- Datum (mm): x=0 cage stop face, fibre end negative; z=0 outer top face; y=0 centre.
- This lid closes a pluggable transceiver, passes its heat to a riding heat sink and stops it in the cage.
- Cage: 18.35 wide, tip x=4.2; stop tab needs a recess 10.6×1.2 behind x=0.
- Lower housing: seam z=1.4, sloping from x=−27.8 to z=2.6 at x=−24; inside 14.2 wide, 16.15 behind x=−25.5; M1.6 threads at x=−5.3 (boss top z=5.15) and x=−53.6, y=±7.
- Board: 15.8 wide, face z=5.25; hold its bare edges down.
- Chips: 4×4, x=−23, y=±3.125, face z=4.4; pad 4×10.5×1.5, squeezed 20%.
- Optics: box faces z=1.95 under a 1.5 pad; receptacles Ø2.9, y=±3.125, z=5; flanges and gasket x=−55.9 to −53.6.
- LC plugs: port roof z=2.65, levers need slots 2.6 wide.
- Seam bead: Ø0.6.
- Latch lugs: 0.3 thick, reaching z=0.85, x=−31.8 to −29.8, y=±8.025, sliding 1.8 forward.
- 100,000 yearly.

Heat, thin lips and many small seats in one piece at this volume point to die-cast zinc, nickel plated. Everything is drawn along z, so a two-part die without slides makes it.

The wall over the optics is 0.8 mm, which leaves 1.15 mm for their 1.5 mm pad, a 23% squeeze. A pedestal rises to z = 3.2 and leaves 1.2 mm for the chip pad, the 20% asked for.

Lips 0.6 mm thick at their edges reach into the lower housing; they overlap the seam and stiffen the lid. Two crush pips, 0.5 mm across, overlap the board's edges by 0.04 mm and press it down; a board thinner by more than that has a little play.

The bead's groove is 0.75 x 0.45 mm, so a 0.6 mm bead is squeezed by 25%. The stop recess is 14 x 1.4 mm, which clears the tab at its sides and in depth. Lug slots 0.8 mm wide let the lugs slide but hold them from swinging out. The thick nose ramp takes the countersunk heads of the front screws.

CAD program (FreeCAD, mm):

```python
"""Top shell. The heat-sink side: a lid with the nose ramp, the stop face and the pedestal for the chips."""

import FreeCAD as App
import Part
from FreeCAD import Vector
from math import radians, tan

WIDTH, HEIGHT = 18.35, 8.5
TIP_X = 4.2
LATCH_X = -29.6
STOP_W, STOP_DEPTH = 14, 1.4  # recess for the cage's stop tab
CARD_T = 1
CARD_Z = HEIGHT - 2.25 - CARD_T
PORT = 4.69
PORT_PITCH = 6.25
FRONT_X, CATCH_X, AXIS_Z = -67.3, -65.5, 5
PORT_END_X = CATCH_X + 8.8
PORT_YS = (-PORT_PITCH / 2, PORT_PITCH / 2)  # transmit, receive
ROOF_X = -61
ROOF_Z = AXIS_Z - PORT / 2
LEVER_SLOT_W = 2.6
WALL, DRAFT, EDGE_R, CORNER_R, FLOOR_R, PLAY = 0.8, 1, 0.4, 0.5, 0.3, 0.1
SEAM_FRONT_Z, SEAM_REAR_Z, SEAM_STEP_XS = 1.4, 2.6, (-27.8, -24)
WALL_END_X = -4
RAMP_XS, RAMP_H = (-58, -49), 3.1
BEVEL, TIP_BEVEL, BEVEL_ANGLE = 0.25, 0.4, 30  # lead-ins at the stop face and saddles, and at the plug-in end
SADDLE_W, SADDLE_END_X, SADDLE_PLAY, SADDLE_ROOF_Z = 11, -52.7, 0.02, 7.3
LEDGE_W = 15.1
LIP_Z = 4.4
LIP_T = 0.65
LIP_WS = (13.9, 15.9)
LID_BOSS_D = 3.5
BOSS_FOOT_D = 5
BOSS_Z, TRACK_ROOM = CARD_Z - PLAY, 0.2  # room for a board 0.1 over size, and for its tracks at the rear wall
PIP_D, PIP_BITE = 0.5, 0.04  # two crush pips press the board's bare edges on their ledges
CLEAR_D = 1.8
HEAD_D = 3
HEAD_RIM = 0.3
REAR_SCREW = (-5.3, 0, 0.2)
NOSE_SCREWS = [(-53.6, y, -1) for y in (-7, 7)]
SHEET, STROKE, SLIDE_PLAY = 0.3, 1.8, 0.2
ARM_Y = (WIDTH - SHEET) / 2
STEP = 1
HEEL_X, LUG_L, LUG_H = LATCH_X - SLIDE_PLAY, 2, 0.75  # a lug under each heel runs in the top shell and holds the arm in
LUG_SLOT_W, LUG_SLOT_Y, LUG_SLOT_DRAFT = 0.8, ARM_Y - STEP - PLAY / 2, 10
BARREL_D = 2.9
FLANGE_XS = (-54.6, -53.6)
BOX_XS = (-51, -36)
CHIP_X, CHIP, CHIP_H = -23, 4, 0.85
CHIP_PAD, CHIP_PAD_T, SQUEEZE = (4, 10.5), 1.5, 0.2
PEDESTAL_Z = CARD_Z - CHIP_H - CHIP_PAD_T * (1 - SQUEEZE)
GASKET_X = -55.9
BEAD_GROOVE_W, BEAD_GROOVE_DEPTH, BEAD_BEND_R = 0.75, 0.45, 0.8
BEAD_XS, BEAD_JOG_XS, BEAD_YS = (-51.8, WALL_END_X - WALL), (-29.5, -28.3), [(w + BEAD_GROOVE_W) / 2 for w in LIP_WS]


def outline(length, width, r, center):
    """A level rectangle round its center, with round corners if r is not 0."""
    signs = ((1, 1), (-1, 1), (-1, -1), (1, -1))
    corners = [center + Vector(sx * (length / 2 - r), sy * (width / 2 - r), 0) for sx, sy in signs]
    if not r:
        return Part.makePolygon(corners + corners[:1])
    arcs = [Part.makeCircle(r, corner, Vector(0, 0, 1), 90 * i, 90 * i + 90) for i, corner in enumerate(corners)]
    edges = []
    for arc, following in zip(arcs, arcs[1:] + arcs[:1]):
        edges += [arc, Part.makeLine(arc.valueAt(arc.LastParameter), following.valueAt(following.FirstParameter))]
    return Part.Wire(edges)


def prism(xs, width, zs, y=0, r=0, taper=0):
    """A boss or pocket between two x, from the first z to the second, narrowing by its draft."""
    x, length = sum(xs) / 2, abs(xs[1] - xs[0])
    inset = abs(zs[1] - zs[0]) * tan(radians(taper))
    start = outline(length, width, r, Vector(x, y, zs[0]))
    end = outline(length - 2 * inset, width - 2 * inset, r - inset if r else 0, Vector(x, y, zs[1]))
    return Part.makeLoft([start, end], True, True)


def slab(points, width):
    """A profile in x and z, as wide to either side of the middle plane."""
    profile = Part.makePolygon([Vector(x, -width / 2, z) for x, z in [*points, points[0]]])
    return Part.Face(profile).extrude(Vector(0, width, 0))


def pocket(xs, width, zs):
    """A cast pocket with draft, round corners and a fillet round its floor."""
    core = prism(xs, width, zs, r=CORNER_R + FLOOR_R, taper=2 * DRAFT)
    floor = min(core.Faces, key=lambda f: f.CenterOfMass.z)
    return core.makeFillet(FLOOR_R, floor.Edges)


def cut_bevel(body, plane, corner, ways, size, length):
    """A lead-in across a corner that lies in the plane; ways are the signs of its long and its short leg."""
    u, v = corner
    points = [corner, (u + ways[0] * size / tan(radians(BEVEL_ANGLE)), v), (u, v + ways[1] * size)]
    if plane == "ZX":
        points = [(x, z) for z, x in points]
    return body.cut(slab(points, length))


def cut_saddles(body, way):
    """Close half-round seats for both receptacles, and the slot for their flanges and the gasket; way leads from their axis into the shell."""
    for y in PORT_YS:
        body = body.cut(Part.makeCylinder(BARREL_D / 2 + SADDLE_PLAY, SADDLE_END_X - PORT_END_X + CORNER_R,
                                          Vector(PORT_END_X - PLAY, y, AXIS_Z), Vector(1, 0, 0)))
    body = body.cut(prism((GASKET_X, FLANGE_XS[1]), SADDLE_W - PLAY, (SEAM_FRONT_Z, SADDLE_ROOF_Z)))
    for x, outward in ((GASKET_X, -1), (FLANGE_XS[1], 1)):
        body = cut_bevel(body, "ZX", (AXIS_Z, x), (way, outward), BEVEL, SADDLE_W - PLAY)
    return body


def seam():
    """The step in the seam between the shells, in x and z."""
    return [(SEAM_STEP_XS[0], SEAM_FRONT_Z), (SEAM_STEP_XS[1], SEAM_REAR_Z)]


def bead_path():
    """The middle line of the seam gasket in plan: along one side, across behind the saddle, and back along the other, on past its ends to x = 0."""
    half = [(BEAD_XS[0], BEAD_YS[0]), *zip(BEAD_JOG_XS, BEAD_YS), (0, BEAD_YS[1])]
    return [(x, s * y) for s in (-1, 1) for x, y in half[::s]]


shell = slab([(RAMP_XS[0], -RAMP_H), (RAMP_XS[0] + WALL, -RAMP_H), (RAMP_XS[1], 0), (TIP_X, 0), (TIP_X, SEAM_REAR_Z),
              *seam()[::-1], (RAMP_XS[0], SEAM_FRONT_Z)], WIDTH)
shell = shell.common(prism((RAMP_XS[0], TIP_X), WIDTH, (SEAM_REAR_Z, -RAMP_H), r=CORNER_R, taper=DRAFT / 2)).removeSplitter()
long_edges = [e for e in shell.Edges if e.Length > WIDTH and all(abs(v.Z) < PLAY for v in e.Vertexes)]
shell = shell.makeFillet(EDGE_R, long_edges)
shell = shell.cut(prism((0, TIP_X + WALL), STOP_W, (0, STOP_DEPTH), r=CORNER_R))
for x in (0, TIP_X):
    shell = cut_bevel(shell, "XZ", (x, 0), (-1, 1), TIP_BEVEL if x else BEVEL, WIDTH if x else STOP_W - 2 * CORNER_R)

# The groove for the seam gasket, and the slots for the slider's lugs
path = [Vector(x, y, 0) for x, y in bead_path()]
block = Part.Face(Part.makePolygon(path + path[:1])).extrude(Vector(0, 0, HEIGHT))
block = block.makeFillet(BEAD_BEND_R, [e for e in block.Edges if abs(e.tangentAt(e.FirstParameter).z) > 0.99])
middle = min(block.Faces, key=lambda f: f.CenterOfMass.z).OuterWire
sides = [middle.makeOffset2D(BEAD_GROOVE_W / 2), middle.makeOffset2D(-BEAD_GROOVE_W / 2)]
track = Part.makeFace(sides, "Part::FaceMakerBullseye").extrude(Vector(0, 0, HEIGHT))
groove = slab([(FRONT_X, SEAM_FRONT_Z), *seam(), (BEAD_XS[1], SEAM_REAR_Z), (BEAD_XS[1], HEIGHT), (FRONT_X, HEIGHT)], 2 * WIDTH)
groove = groove.translated(Vector(0, 0, -BEAD_GROOVE_DEPTH)).common(track)
shell = shell.cut(groove)
for side in (-1, 1):
    shell = shell.cut(prism((HEEL_X - LUG_L - STROKE - SLIDE_PLAY, HEEL_X + FLOOR_R), LUG_SLOT_W, (SEAM_FRONT_Z, SEAM_FRONT_Z - LUG_H),
                            side * LUG_SLOT_Y, taper=LUG_SLOT_DRAFT))

# Lips that overlap the seam and stiffen the lid; only the rear ones reach the board, along its bare edges
shell = shell.fuse(prism((BOX_XS[0] + WALL, SEAM_STEP_XS[1] + WALL), LIP_WS[0], (SEAM_FRONT_Z, LIP_Z), r=FLOOR_R, taper=DRAFT))
shell = shell.fuse(prism((SEAM_STEP_XS[1], WALL_END_X), LIP_WS[1], (SEAM_REAR_Z, BOSS_Z), r=FLOOR_R, taper=DRAFT))
shell = shell.cut(pocket((BOX_XS[0], CHIP_X + CHIP), LIP_WS[0] - 2 * LIP_T, (CARD_Z, WALL)))
shell = shell.cut(pocket((SEAM_STEP_XS[1] + WALL, WALL_END_X - WALL), LIP_WS[1] - 2 * LIP_T, (CARD_Z, WALL)))
shell = shell.cut(prism((SEAM_STEP_XS[0], CHIP_X + CHIP / 2), WIDTH, (LIP_Z, BOSS_Z)))
shell = shell.cut(prism((WALL_END_X - 2 * WALL, 0), LEDGE_W - CORNER_R, (BOSS_Z - TRACK_ROOM, BOSS_Z)))
shell = shell.removeSplitter()
for side in (-1, 1):
    pip = Part.makeCone(PIP_D / 2, PIP_D / 4, PLAY + PIP_BITE,
                        Vector(REAR_SCREW[0] - WALL, side * (LIP_WS[1] - LIP_T) / 2, BOSS_Z))
    shell = shell.fuse(pip)

# Chip pedestal, screw boss, port roof with slots for the plugs' levers, and receptacle saddles
shell = shell.fuse(prism((CHIP_X - CHIP_PAD[0] / 2 - PLAY, CHIP_X + CHIP_PAD[0] / 2 + PLAY), CHIP_PAD[1] + 2 * PLAY,
                         (WALL, PEDESTAL_Z), r=CORNER_R, taper=DRAFT))
for diameter, top_z in ((BOSS_FOOT_D, 2 * WALL), (LID_BOSS_D, BOSS_Z)):
    height = top_z - WALL
    boss = Part.makeCone(diameter / 2, diameter / 2 - height * tan(radians(DRAFT)), height, Vector(*REAR_SCREW[:2], WALL))
    shell = shell.fuse(boss)
shell = shell.fuse(prism((ROOF_X + PLAY, GASKET_X), SADDLE_W - 2 * PLAY, (SEAM_FRONT_Z, ROOF_Z))).removeSplitter()
for y in PORT_YS:
    shell = shell.cut(prism((ROOF_X, PORT_END_X + PLAY), LEVER_SLOT_W, (SEAM_FRONT_Z, ROOF_Z), y))
shell = shell.fuse(prism((PORT_END_X + PLAY, SADDLE_END_X), SADDLE_W - 2 * PLAY, (SEAM_FRONT_Z, AXIS_Z - SADDLE_PLAY), taper=DRAFT))
shell = cut_saddles(shell.removeSplitter(), -1)

# Countersunk seats for the screws
seat_r = (HEAD_D + PLAY) / 2
cone_end = HEAD_RIM + (HEAD_D - CLEAR_D) / 2
profile = [(0, -RAMP_H), (seat_r, -RAMP_H), (seat_r, HEAD_RIM - PLAY / 2), (CLEAR_D / 2, cone_end), (CLEAR_D / 2, CARD_Z), (0, CARD_Z)]
for screw in (REAR_SCREW, *NOSE_SCREWS):
    origin = Vector(*screw)
    points = [origin + Vector(x, 0, z) for x, z in profile]
    seat = Part.Face(Part.makePolygon(points + points[:1])).revolve(origin, Vector(0, 0, 1), 360)
    shell = shell.cut(seat)

result = shell.removeSplitter()
Part.show(result)
```
